The rotor is the part of a reel's drag that turns with the spool, pinched between two linings 58 to 76 mm across. They press with 845 N from both sides and brake it with up to 8.9 N m.

It lies in a seat 90.1 mm across in the aluminium spool, against a rim that begins at 77.4 mm diameter. A cover with the same rim clamps it from the other side, with six M2.5 screws at radius 41.9 mm, the first at 30 degrees and the rest evenly spaced. Inside the linings, the pressure plates have bosses 50 mm across, which must pass through the rotor. The plates can be set for a rotor 2.5 to 4 mm thick.

A long run turns 25 kJ into heat at the linings, within a minute or so. Some salt spray gets in. Make 1,500 a year.

Heat decides the material. A ring of 3 mm aluminium weighs 31 g and takes up 28 J/K, so 25 kJ would heat it by some 890 K if it kept the heat. It has to pass it on, and 6061-T6 conducts far better than stainless steel. The outer band, from 77.4 to 90 mm, is clamped flat between spool and cover, and the heat leaves there.

The surface is hard anodised against wear. How the linings wear on it is still to be tested.

The linings press equally from both sides, so the ring isn't bent, and 3 mm is enough. The 56 mm bore reaches 1 mm inside the linings and clears the bosses by 3 mm all round. Six 2.9 mm holes pass the screws; if these took all the torque, each would carry 35 N. The ring is turned and drilled, with both faces flat and parallel.

CAD program (CadQuery, mm):

```python
"""Drag rotor. It is clamped to the spool's rim, and leads the drag's heat into the spool."""

import cadquery as cq

CLEAR = {2: 2.4, 2.5: 2.9, 3: 3.4, 4: 4.5}
TRACK_D = 58
ROTOR_D = 90
ROTOR_T = 3
ROTOR_SCREW_R = 41.9

result = (
    cq.Workplane("XY")
    .circle(ROTOR_D / 2)
    .circle((TRACK_D - 2) / 2)
    .extrude(ROTOR_T)
    .faces(">Z")
    .workplane(origin=(0, 0, ROTOR_T))
    .polarArray(ROTOR_SCREW_R, 30, 360, 6)
    .hole(CLEAR[2.5])
)
```
